Design the housing between a robot's elbow drive (J3) and forearm roll joint (J4). Datum: J3's crosswise axis; x forward, z up, y left of the middle plane.

- J3 reducer: face y −54, 112 mm spigot 7 long, twelve M5 on 123. Its motor: face y −26, 70 mm pilot, four M5 on 90.
- J4 axis: z 200, pointing forward. Two 70 × 90 × 10 bearings fill x 164 to 184, then a 112 mm retainer to x 192. A 96 mm ring gear runs in oil behind them; a plate closes the rear at x 80.
- J4 drive plate: face y −60. A 44 mm cartridge enters 10 mm at x 144, z 174. The 60 mm motor, at x 121, z 111, reaches y 86.
- Two 30 × 40 buffers with M6 studs: radius 83, y −83, end faces at −2° and 77° from forward.

J3 peaks at 600 N m; a crash brings 125 J. Dust and splashes. 1,500 a year.

Two crossing axes, an oil room and a motor bay in one piece call for a cored casting. It is sand-cast A356, parted at the J3 motor's face, with drafted sides.

The J3 reducer and motor seat on opposite sides of one wall, 28 mm thick, so the motor's shaft reaches straight into the reducer. Above it, a cored room of 99 mm clears the ring gear by 1.5 mm a side. Both J4 bearings and the retainer share one stepped bore, cut from the front in one holding, so they stay in line. The J4 motor passes crosswise through an open bay under the oil room.

The buffers stand back to back on one cast horn that reaches y −98. I estimate 176 MPa at its root in a crash, still to be tested. Untreated A356 breaks at about 160, so the housing is heat-treated to T6. That yields at 165, so the horn may take a small set but should hold.

The model, in build123d:

```python
"""Elbow housing."""

import math
from collections import namedtuple
from build123d import *

def level(z, x=0, y=0):
    """A face with u = X and v = Y that looks up."""
    return Plane((x, y, z), (1, 0, 0), (0, 0, 1))


def side(y, x=0, z=0):
    """A face with u = X and v = Z that looks to the right."""
    return Plane((x, y, z), (1, 0, 0), (0, -1, 0))


def cross(x, y=0, z=0):
    """A face with u = Y and v = Z that looks forward."""
    return Plane((x, y, z), (0, 1, 0), (1, 0, 0))


def at_spot(face, spot):
    return Plane(face.from_local_coords(spot), face.x_dir, face.z_dir)


def on(face, way=1, turn=0):
    """The place of a piece that stands on a face."""
    return face.location * Rot(0, 0, turn) * Rot(90 - 90 * way, 0, 0)


def polar(radius, angle, centre=(0, 0)):
    return centre[0] + radius * math.cos(math.radians(angle)), centre[1] + radius * math.sin(math.radians(angle))


def bolt_circle(diameter, count, start=0):
    return [polar(diameter / 2, start + 360 * k / count) for k in range(count)]


def oblong(u0, u1, v0, v1, radius=0):
    return [(u0, v0, radius), (u1, v0, radius), (u1, v1, radius), (u0, v1, radius)]


def square(width, radius=0):
    return oblong(-width / 2, width / 2, -width / 2, width / 2, radius)


Holes = namedtuple("Holes", "face way spots d depth kind pitch", defaults=[None])  # through, flat, ream, ream fully, tap, tap through
Seat = namedtuple("Seat", "face way steps cored", defaults=[0])  # steps: (diameter, depth), and "fit" if finely bored
Spigot = namedtuple("Spigot", "face way steps cast")  # steps: (diameter, depth) from the end of a cast boss
Facing = namedtuple("Facing", "face way outline free", defaults=[True])  # free: nothing stands beside it
Pocket = namedtuple("Pocket", "face way outline depth")
Motor = namedtuple("Motor", "square length pilot circle screw flange shaft reach seat brake cap plug mouth")  # mouth: the way its sockets look
Reducer = namedtuple("Reducer", "outside flange spigot neck bore output face hollow")
Buffer = namedtuple("Buffer", "across long thread stud radius y lead angles")  # tangent to its radius at each angle, its cap lead ahead of that
PITCH = {3: 0.5, 4: 0.7, 5: 0.8, 6: 1, 8: 1.25, 10: 1.5, 12: 1.75, 16: 2}
CLEARANCE = {3: 3.4, 4: 4.5, 5: 5.5, 6: 6.6, 8: 9, 10: 11, 12: 13.5, 16: 18}
CAP_HEAD = {3: (5.5, 2.5), 4: (7, 3), 5: (8.5, 4), 6: (10, 5), 8: (13, 6), 10: (16, 8), 12: (18, 10), 16: (24, 14)}  # ISO 4762: head, key
WIDE_WASHER = {3: (3.2, 9, 0.8), 4: (4.3, 12, 1), 5: (5.3, 15, 1.2), 6: (6.4, 18, 1.6)}  # ISO 7093


class Screws(namedtuple("Screws", "d length grip face way spots button", defaults=[False])):
    """A pattern of screws. Their thread begins at face, and their heads bear grip away from it."""

    def tapped(self, face=None, way=None, through=0):
        depth = through or math.ceil(self.length - self.grip + 1.5 * PITCH[self.d])
        return Holes(face or self.face, way or self.way, self.spots, self.d, depth, "tap through" if through else "tap")

    def clear(self, face=None, way=None):
        face, way = face or self.face, way or self.way
        return Holes(face.offset(way * self.grip), way, self.spots, CLEARANCE[self.d], self.grip, "through")

    def sunk(self, depth, face=None, way=None):
        face, way = face or self.face, way or self.way
        return Holes(face.offset(way * (self.grip + depth)), way, self.spots, math.floor(CAP_HEAD[self.d][0] + 1), depth, "flat")

    def cut(self):
        return [(*spot, CLEARANCE[self.d]) for spot in self.spots]

    def places(self):
        return [self.face.location * on(level(self.way * self.grip, *spot), self.way) for spot in self.spots]


ELBOW_OFFSET = 200
STOCK = 2.5  # on the cast faces that are machined
LEAD_IN = 0.5
TIGHT = 0.02  # off a seat that grips a dowel or a large bearing, M6; half of it for a small one
PROUD = 0.5  # the gap under a retainer, so that its screws squeeze the bearing's ring
DRAFT = 1.2  # degrees, on the deep castings
GASKET = 0.8
CENTRE = [(0, 0)]
J3_MOTOR = Motor(square=80, length=114, pilot=70, circle=90, screw=5, flange=7, shaft=14, reach=30, seat=15, brake=28, cap=20, plug=18, mouth=(0, 1, 3))
J3_REDUCER = Reducer(outside=133, flange=22, spigot=112, neck=43, bore=104, output=88, face=50, hollow=28)
REDUCER_SPIGOT = 7
J4_BEARING = (70, 90, 10)


def swung(outline, angle, centre=(0, 0)):
    """The outline turned about its origin, and moved to centre."""
    return [(*polar(v, angle + 90, polar(u, angle, centre)), *radius) for u, v, *radius in outline]


def by_buffers(buffer, centre, outline):
    """An outline at each of a joint's two buffers: u runs outward from the middle of the seat, and v toward the cap."""
    return [swung([(buffer.radius + u, s * (buffer.long - buffer.lead - v), *radius) for u, v, *radius in outline], angle, centre)
            for s, angle in zip((1, -1), buffer.angles)]


def buffer_seats(buffer, centre):
    return [Plane((x, buffer.y, z), (0, 1, 0), (u - x, 0, v - z)) for (x, z), (u, v) in by_buffers(buffer, centre, [(0, 0), (0, 1)])]


def horn(buffer, centre):
    """The outline of the cast horn that stands between the two buffers."""
    inner, outer = -buffer.across / 2 - 3, buffer.across / 2 - 1
    one, other = by_buffers(buffer, centre, [(inner, STOCK, 3), (outer, STOCK, 3), (outer, -HORN_BACK, 3)])
    return [*one, *other[::-1]]


def horn_seats(buffer, centre):
    wide = buffer.across / 2 + 10
    return [Pocket(side(HORN_END), 1, outline, buffer.across + 2) for outline in by_buffers(buffer, centre, oblong(-wide, wide, 0, 0.7 * buffer.long, 9.5))]


def horn_threads(buffer, centre):
    return [Holes(seat, 1, CENTRE, buffer.thread, buffer.stud + 2, "tap") for seat in buffer_seats(buffer, centre)]


def zero_hole(face, way=1):
    """One of a pair that stands in line across a joint at its zero, and takes the two pins of the mastering gauge"""
    return Holes(face, way, CENTRE, 3, 4, "ream fully")


def motor_screws(motor, length, face, way, count=4, start=45):
    return Screws(motor.screw, length, motor.flange, face, way, bolt_circle(motor.circle, count, start))


PLUG_D = 8
PLUG_PITCH = 1
HORN_END, HORN_BACK = -98, 4  # y of its end, and the metal behind the outer edge of each seat
J3_BUFFER = Buffer(across=30, long=40, thread=6, stud=10, radius=83, y=-83, lead=6, angles=(2, 73))
CLIP_SCREW = 12
COVER_WALL = 3
CORE_HOLE_D = 32
J3_FACE, J3_MOTOR_FACE = -54, -26
CASE_BACK, CASE_FRONT, CASE_HALF, CASE_FLOOR = 80, 192, 60, 144
CASE_ROWS = [(CASE_BACK - 5, 290, 240), (142, 290, 240), (CASE_FRONT + 5, 263, 227)]  # x, top, top of the sides
ELBOW_PARTING = side(J3_MOTOR_FACE)
CASE_ROOM_D, CASE_LOFT = 99, [(s * y, z, 8) for s in (1, -1) for y, z in ((44, 205), (44, 244), (23, 274))[::s]]
CASE_VAULT = [(s * y, z, 3) for s in (1, -1) for y, z in ((40, 232), (51, 241), (23, 281))[::s]]  # thins the roof ahead of the rear plate's screws
ELBOW_WALL = [(-68, -68, 68), (40, -68), (50, -78, 6), (62, -64, 6), (86, -64), (86, 84), (-34, 84, 10), (-68, 30, 40)]
NECK, NECK_LEFT = [(78, -64, 4), (133, -62, 6), (133, -10, 8), (188, 46, 6), (184, 60, 4), (78, 60, 4)], 45
NECK_ROOM = [(88, -54, 6), (125, -54, 6), (125, -7, 12), (176, 45, 3), (174, 53, 3), (100, 53, 6)]
MOTOR_BAY, MOTOR_BAY_LEFT = [(CASE_BACK - 3, 56), (184, 56), (192, 150), (CASE_BACK - 3, 150)], 32
MOTOR_BAY_ROOM = oblong(88, 170, 78, 143, 4)
CABLE_BAY = oblong(88, 170, 62, 90, 4)
J4_PINION_AT = (144, ELBOW_OFFSET - 26)
J4_SHOULDER_X = 161
J4_BEARING_X = (164, 174)
J4_RETAINER_X, J4_RETAINER_D = J4_BEARING_X[1] + J4_BEARING[2], 112
J4_RETAINER_SCREWS = Screws(4, 12, PROUD + 3.5, cross(J4_RETAINER_X - PROUD, 0, ELBOW_OFFSET), 1, bolt_circle(101, 8))
J3_CASE_SCREWS = Screws(5, 35, J3_REDUCER.flange, side(J3_FACE), 1, bolt_circle(123, 12, 15))
J3_MOTOR_SCREWS = motor_screws(J3_MOTOR, 16, side(J3_MOTOR_FACE), -1)
ELBOW_CLIP_AT = at_spot(level(84, 41, J3_MOTOR_FACE).rotated((DRAFT, 0, 0)), (0, -19))  # on top of the wall
LEAD_HOLE = Holes(cross(CASE_BACK, 16, 70), -1, CENTRE, 16, 12, "through")  # for the J4 motor's leads
SIGHT_GLASS_AT, CASE_PLUGS, NECK_CAP_AT = (131, 224), [(102, 224), (99, 176)], (138, 34)
J3_PLUGS = [polar(49, a) for a in (90, 270)]  # grease out and in
BLANKING_SCREW = Screws(5, 8, WIDE_WASHER[5][2], side(NECK_LEFT), -1, [(117, 0)], button=True)  # in a thread for the user's equipment
EQUIPMENT_THREADS = [Holes(side(NECK_LEFT), -1, [(87, 40)], 5, 10, "tap"), Holes(side(NECK_LEFT), -1, [(103, 29)], 4, 9, "tap through"),
                     Holes(cross(CASE_BACK - 3, 24, 85), -1, CENTRE, 4, 12, "tap through")]
GUARD_SCREWS = Screws(4, 10, 1.5, side(90), -1, [(108, 150), (177, 94)])
STRAP_SCREW = Screws(5, 14, 5, side(62), -1, [(90, 152)])
ELBOW_COVER_SCREWS = Screws(4, 10, COVER_WALL, side(J3_MOTOR_FACE), -1, [(28, 70), (-20, 70), (49, -69)])
REAR_THICKNESS = 3
REAR_X = CASE_BACK - GASKET - REAR_THICKNESS
REAR_SCREWS = Screws(4, 10, CASE_BACK - REAR_X, cross(CASE_BACK), -1, [(-20, 281), (20, 281), (-52, 236), (52, 236), (-50, 166), (50, 166)], button=True)
EJECTOR_AT, EJECTOR_SIZE = (-14, 126), (62, 28, 18)
EJECTOR_SCREWS = Screws(3, 25, REAR_SCREWS.grip + EJECTOR_SIZE[2] - 2, cross(CASE_BACK), -1, [(EJECTOR_AT[0] + u, EJECTOR_AT[1]) for u in (-25, 25)])
GEARBOX_FACE = [(75, 52, 28), (202, 52, 10), (202, 248, 10), (75, 248, 10)]  # its wide corner passes the buffers' horn
GEARBOX_PLATE = 12
GEAR_COVER_FLANGE = 6
GEARBOX_SCREWS = Screws(4, 25, GEARBOX_PLATE + GEAR_COVER_FLANGE - 0.5, side(-CASE_HALF), 1, [(101, 219), (177, 220), (183, 120), (161, 69), (86, 68), (86, 156)])
CARTRIDGE_D = 44
CARTRIDGE_NOSE = 10
ELBOW_CUTS = [
    Facing(side(J3_FACE), 1, 136, free=False),
    Seat(side(J3_FACE), 1, [(J3_REDUCER.spigot, REDUCER_SPIGOT + 1, "fit"), (J3_MOTOR.pilot, 32, "fit")], cored=64),
    J3_CASE_SCREWS.tapped(), *horn_seats(J3_BUFFER, CENTRE[0]),
    Facing(side(-CASE_HALF), 1, GEARBOX_FACE, free=False),
    Seat(side(-CASE_HALF, *J4_PINION_AT), 1, [(CARTRIDGE_D, CARTRIDGE_NOSE + 4, "fit"), (22, 34)]), GEARBOX_SCREWS.tapped(),
    Facing(side(J3_MOTOR_FACE), -1, square(94, 12), free=False), J3_MOTOR_SCREWS.tapped(), ELBOW_COVER_SCREWS.tapped(),
    Holes(side(J3_MOTOR_FACE), -1, J3_PLUGS, PLUG_D, 20, "tap through", PLUG_PITCH), GUARD_SCREWS.tapped(), STRAP_SCREW.tapped(),
    Holes(side(CASE_HALF), -1, [SIGHT_GLASS_AT], 16, 24, "tap through", 1.5), Holes(side(CASE_HALF), -1, CASE_PLUGS, PLUG_D, 20, "tap through", PLUG_PITCH),
    BLANKING_SCREW.tapped(through=9), Seat(side(NECK_LEFT, *NECK_CAP_AT), -1, [(CORE_HOLE_D, 9)], cored=26),
    Facing(cross(CASE_FRONT), 1, oblong(-64, 62, 140, 268)),
    Seat(cross(CASE_FRONT, 0, ELBOW_OFFSET), 1, [(J4_RETAINER_D, CASE_FRONT - J4_RETAINER_X + PROUD, "fit"), (J4_BEARING[1] - TIGHT, CASE_FRONT - J4_BEARING_X[0], "fit"),
                                                 (85, CASE_FRONT - J4_SHOULDER_X + 1)], cored=80), J4_RETAINER_SCREWS.tapped(),
    Facing(cross(CASE_BACK), -1, oblong(-72, 72, 105, 300, 10), free=False), Facing(LEAD_HOLE.face, -1, 22, free=False),
    REAR_SCREWS.tapped(), EJECTOR_SCREWS.tapped(through=8), LEAD_HOLE]
ELBOW_DRILLINGS = [*horn_threads(J3_BUFFER, CENTRE[0]), Holes(ELBOW_CLIP_AT, 1, CENTRE, 5, CLIP_SCREW, "tap"), *EQUIPMENT_THREADS,
                   zero_hole(cross(ELBOW_WALL[0][0], -32), -1), zero_hole(level(CASE_ROWS[0][1], 134))]


def segments(outline):
    """The lines (start, end) and arcs (start, end, centre, counterclockwise) of an outline."""
    corners = []
    for k, corner in enumerate(outline):
        before, here, after = (Vector(*c[:2]) for c in (outline[k - 1], corner, outline[(k + 1) % len(outline)]))
        radius = corner[2] if len(corner) > 2 else 0
        back, ahead = (before - here).normalized(), (after - here).normalized()
        half = math.acos(max(-1, min(1, back.dot(ahead)))) / 2
        if radius > 0:
            run = radius / math.tan(half)
            corners.append((here + back * run, here + ahead * run, here + (back + ahead).normalized() * (radius / math.sin(half)), back.cross(ahead).Z < 0))
        else:
            corners.append((here, here))
    found = []
    for corner, following in zip(corners, corners[1:] + corners[:1]):
        found += [s for s in (corner, (corner[1], following[0])) if (s[1] - s[0]).length > 1e-6]
    return found


def inset(outline, by):
    """The outline drawn in all round."""
    if not isinstance(outline, list):
        return outline - 2 * by
    points = [Vector(*c[:2]) for c in outline]
    hand = math.copysign(1, sum(a.cross(b).Z for a, b in zip(points, points[1:] + points[:1])))
    drawn = []
    for k, corner in enumerate(outline):
        a, b = (points[k] - points[k - 1]).normalized(), (points[(k + 1) % len(points)] - points[k]).normalized()
        point = points[k] + Vector(-a.Y - b.Y, a.X + b.X) * (hand * by / (1 + a.dot(b)))
        radius = corner[2] if len(corner) > 2 else 0
        drawn.append((point.X, point.Y, radius and max(radius - by * math.copysign(1, hand * a.cross(b).Z), 0)))
    return drawn


def sketch(outline, face=Plane.XY):
    with BuildSketch(face) as drawn:
        if isinstance(outline, list):
            with BuildLine():
                for start, end, *arc in segments(outline):
                    if arc:
                        ThreePointArc(start, arc[0] + ((start + end) / 2 - arc[0]).normalized() * (start - arc[0]).length, end)
                    else:
                        Line(start, end)
            make_face()
        else:
            Circle(outline / 2)
    return drawn.sketch


def pad(outline, face, height, mode=Mode.ADD):
    extrude(sketch(outline, face), abs(height), dir=face.z_dir * math.copysign(1, height), mode=mode)


def cushion(outline, face, height, radius, angle=0):
    """A pad whose far edges are rounded."""
    with BuildPart() as block:
        if angle:
            drafted(outline, face, height, angle=angle)
        else:
            pad(outline, face, height)
        fillet(block.edges().group_by(Axis(face.origin, face.z_dir * height))[-1], radius)
    add(block.part)


def blend(rows, mode=Mode.ADD, ruled=True):
    """A loft through (outline, face) rows."""
    loft([sketch(*row) for row in rows], ruled=ruled, mode=mode)


def drafted(outline, face, height, mode=Mode.ADD, angle=1.5):
    blend([(outline, face), (inset(outline, abs(height) * math.tan(math.radians(angle))), face.offset(height))], mode)


def parted(outline, parting, near, far, mode=Mode.ADD):
    """A block with draft on both sides of a parting face."""
    blend([(inset(outline, abs(height) * math.tan(math.radians(DRAFT))), parting.offset(height)) for height in (near, 0, far)], mode)


def turned(profile, face=Plane.XY, mode=Mode.ADD):
    section = Plane(face.origin, face.x_dir, -face.y_dir)
    revolve(sketch([(d / 2, z) for d, z in profile], section), Axis(face.origin, face.z_dir), mode=mode)


def drilled(holes):
    """The drill that opens these holes, and the depth of its full diameter."""
    pitch = holes.pitch or PITCH.get(holes.d)
    if holes.kind.startswith("tap"):
        return round(holes.d - pitch + 0.01, 1), holes.depth + 2 * pitch * (holes.kind == "tap")
    return (round(holes.d - 0.2, 1), holes.depth + (holes.kind == "ream")) if "ream" in holes.kind else (holes.d, holes.depth)


def cut_profile(cut):
    """What a round cut takes away, as (diameter, depth under its face)."""
    if isinstance(cut, Holes):
        drill, deep = drilled(cut)
        point = [(drill, cut.depth), (drill, deep), (0, deep + 0.3 * drill)] if cut.kind in ("tap", "ream", "ream fully") else [(0, cut.depth)]
        return [(0, 0), (cut.d, 0), (cut.d, cut.depth), *dict.fromkeys(point)]
    outside = isinstance(cut, Spigot)
    rim, top = cut.cast + 2 if outside else 0, 0
    profile = [(rim, 0)]
    for d, depth, *fit in cut.steps:
        profile += [(d + LEAD_IN * (-2 if outside else 2), top), (d, top + LEAD_IN)] if fit or outside else [(d, top)]
        profile.append((d, top := depth))
    return profile + [(rim, top)]


def machine(cuts):
    for cut in cuts:
        if isinstance(cut, Facing):
            pad(inset(cut.outline, -4 * cut.free), cut.face, cut.way * (STOCK + 2), Mode.SUBTRACT)
        elif isinstance(cut, Pocket):
            pad(cut.outline, cut.face, -cut.way * cut.depth, Mode.SUBTRACT)
        else:
            tool = make_round([(d, -cut.way * depth) for d, depth in cut_profile(cut)])
            add([at_spot(cut.face, spot).location * tool for spot in getattr(cut, "spots", CENTRE)], mode=Mode.SUBTRACT)


def make_round(profile, cuts=()):
    with BuildPart() as piece:
        turned(profile)
        machine(cuts)
    return piece.part


def case_outline(top, shoulder):
    """Its top and its floor lean in from the parting, and its right side has stock."""
    right = -CASE_HALF - STOCK
    return [(-29, top, 8), (26, top - 1.3, 8), (CASE_HALF, shoulder, 8), (CASE_HALF, 166, 8), (46, CASE_FLOOR + 1, 6), (J3_MOTOR_FACE, CASE_FLOOR - 2),
            (right, CASE_FLOOR - 1), (right, shoulder, 8)]


def elbow_body():
    right = CASE_HALF + J3_MOTOR_FACE
    with BuildPart() as body:
        blend([(case_outline(top, shoulder), cross(x)) for x, top, shoulder in CASE_ROWS])
        parted(oblong(CASE_BACK - STOCK - 1, CASE_FRONT + STOCK + 1, 100, 320), ELBOW_PARTING, -90, 40, Mode.INTERSECT)
        parted(MOTOR_BAY, ELBOW_PARTING, J3_MOTOR_FACE - MOTOR_BAY_LEFT, right + STOCK)
        cushion(NECK, ELBOW_PARTING, J3_MOTOR_FACE - NECK_LEFT, 2, DRAFT)
        drafted(NECK, ELBOW_PARTING, right, angle=DRAFT)
        drafted(ELBOW_WALL, ELBOW_PARTING, J3_MOTOR_FACE - J3_FACE, angle=DRAFT)
        drafted(J3_REDUCER.outside + 1, side(J3_FACE), STOCK)
        drafted(square(86, 10), side(J3_MOTOR_FACE), -STOCK)
        drafted(horn(J3_BUFFER, CENTRE[0]), side(J3_FACE + 1), J3_FACE + 1 - HORN_END, angle=DRAFT)
        for screws, d in ((GUARD_SCREWS, 14), (STRAP_SCREW, 15)):
            for spot in screws.spots:
                drafted(d, side(MOTOR_BAY_LEFT - 2, *spot), MOTOR_BAY_LEFT - 2 - screws.face.origin.Y, angle=DRAFT)
    return body.part


def elbow_room():
    with BuildPart() as room:
        turned([(0, CASE_BACK - 20), (CASE_ROOM_D, CASE_BACK - 20), (CASE_ROOM_D, J4_SHOULDER_X), (80, J4_SHOULDER_X), (80, CASE_FRONT + 20), (0, CASE_FRONT + 20)],
               cross(0, 0, ELBOW_OFFSET))
        cushion(CASE_LOFT, cross(CASE_BACK - 20), 86, 5)
        cushion(CASE_VAULT, cross(CASE_BACK + 15), 46, 2)
        pad(MOTOR_BAY_ROOM, side(MOTOR_BAY_LEFT + 10), 115)
        cushion(CABLE_BAY, side(MOTOR_BAY_LEFT - 75), -85, 3)
        cushion(NECK_ROOM, side(NECK_LEFT - 118), -110, 2.5)
        pad(26, side(NECK_LEFT + 10, *NECK_CAP_AT), 22)
        pad(64, side(J3_MOTOR_FACE + 10), 50)
    return room.part


body = elbow_body()
room = elbow_room()
cuts = ELBOW_CUTS + ELBOW_DRILLINGS

with BuildPart() as piece:
    add(body)
    add(room, mode=Mode.SUBTRACT)
    machine(cuts)

result = piece.part
```
